Design the gear that turns a toy quadcopter's rotor shaft, driven from below by an 8-tooth pinion of module 0.3 at a ratio of 5.25. With heights from the arm's underside, the pinion's axis is horizontal at 5.45 mm and crosses the rotor axis, its tip and root radii are 1.55 and 0.91 mm, and its teeth lie 4.75 to 7.35 mm from that axis; the shaft has a knurled seat of 2.6 mm from 2.6 to 8.6, and two 4 mm bushes face each other at 1.5 and 9.6. A screw boss stands 7.3 mm from the axis, the rotor pulls up with 0.5 N, a blocked rotor puts 21 mN m through the teeth, and the yearly need is 800,000.

The ratio gives 42 teeth. I mould the gear in acetal, which slides well on the PA6 pinion and on the bronze bushes without grease.

The teeth hang under a 0.9 mm web, from 6.05 to 7.05 mm radius. Their flanks lean more toward the outside, because at every radius a tooth must match the rack that rolls with the pinion there. At stall they carry 21 / 6.55 = 3.2 N.

A long hub, 4.4 mm across, fills the space between the bushes but for 0.2 mm of end play, so the gear also locates the shaft. At rest it stands on the lower bush, with 0.02 mm left between tooth tips and roots. Lift raises it and opens the mesh. The bore is 2.52 mm, for 0.08 of grip on the knurl.

The rim, at 7.1 mm, passes close to the screw boss, so a gate mark there could strike it. Three pin gates on the back of the web keep it clean.

The part in build123d (millimetres):

```python
"""Crown gear."""

import math
from build123d import *

PIN_DRAFT = math.tan(math.radians(0.6))
MOTOR_Z = 5.45
MODULE, PINION_TEETH, CROWN_TEETH, SHIFT, BACKLASH = 0.3, 8, 42, 0.3, 0.11
RATIO = CROWN_TEETH / PINION_TEETH
PINION_TIP, PINION_ROOT = 1.55, 0.91
CROWN_IN, CROWN_OUT, CROWN_ROOT_Z, GEAR_HUB_D = 6.05, 7.05, MOTOR_Z + PINION_TIP + 0.1, 4.4
CROWN_R, CROWN_WEB = CROWN_OUT + 0.05, 0.9
BUSH_L = 2.5
LOWER_BUSH_Z, UPPER_BUSH_Z = -1, 9.6
SEAT_D = 2.6
END_PLAY = (0.08, 0.12)  # under and over the crown gear; at rest it stands on the lower bush, and lift opens the mesh
KNURL_PRESS = 0.08


def peg(x, y, root, tip, d, slope=PIN_DRAFT, on=Plane.XY):
    """A boss or core pin, d across at its root."""
    seat = Plane(on.from_local_coords((x, y, root)), z_dir=on.z_dir * (tip - root))
    length = abs(tip - root)
    return Solid.make_cone(d / 2, d / 2 - length * slope, length, seat) if slope else Solid.make_cylinder(d / 2, length, seat)


def rod(x, y, z0, z1, d, on=Plane.XY):
    return peg(x, y, z0, z1, d, 0, on)


def seat(x, y, mouth, floor, d, slope=0, on=Plane.XY):
    """A hole with a lead-in at its mouth, d across at half its depth."""
    return peg(x, y, mouth, floor, d + slope * abs(floor - mouth), slope, on) + peg(x, y, mouth, mouth + math.copysign(0.3, floor - mouth), d + 0.4, 1, on)


def pinion_half_angle(radius):
    """Half the angle that a pinion tooth takes up at that radius."""
    pressure = math.radians(20)
    base = MODULE * PINION_TEETH / 2 * math.cos(pressure)
    here = math.acos(min(base / radius, 1))
    return (math.pi / 2 + 2 * SHIFT * math.tan(pressure)) / PINION_TEETH + math.tan(pressure) - pressure - math.tan(here) + here


root, tip = CROWN_ROOT_Z - MOTOR_Z, PINION_ROOT + 0.1  # above the pinion's axis
base = MODULE * PINION_TEETH / 2 * math.cos(math.radians(20))
sections = []
for radius in (CROWN_IN, CROWN_OUT):  # at each radius the tooth is the rack that rolls with the pinion there
    rolling = radius / RATIO
    half = rolling * (math.pi / PINION_TEETH - pinion_half_angle(rolling)) - BACKLASH / 2
    slope = math.tan(math.acos(base / rolling))
    sections.append(Wire.make_polygon([(radius, s * (half + (h - rolling) * slope), MOTOR_Z + h) for s, h in ((-1, tip), (1, tip), (1, root + 0.02), (-1, root + 0.02))]))
with BuildPart() as gear:
    add(rod(0, 0, CROWN_ROOT_Z, CROWN_ROOT_Z + CROWN_WEB, 2 * CROWN_R))
    with PolarLocations(0, CROWN_TEETH, start_angle=180 / CROWN_TEETH):
        add(Solid.make_loft(sections, ruled=True))
    add([peg(0, 0, CROWN_ROOT_Z, LOWER_BUSH_Z + BUSH_L + END_PLAY[0], GEAR_HUB_D + 0.1), peg(0, 0, CROWN_ROOT_Z, UPPER_BUSH_Z - END_PLAY[1], GEAR_HUB_D)])
    add(seat(0, 0, UPPER_BUSH_Z - END_PLAY[1], 0, SEAT_D - KNURL_PRESS), mode=Mode.SUBTRACT)

result = gear.part
```
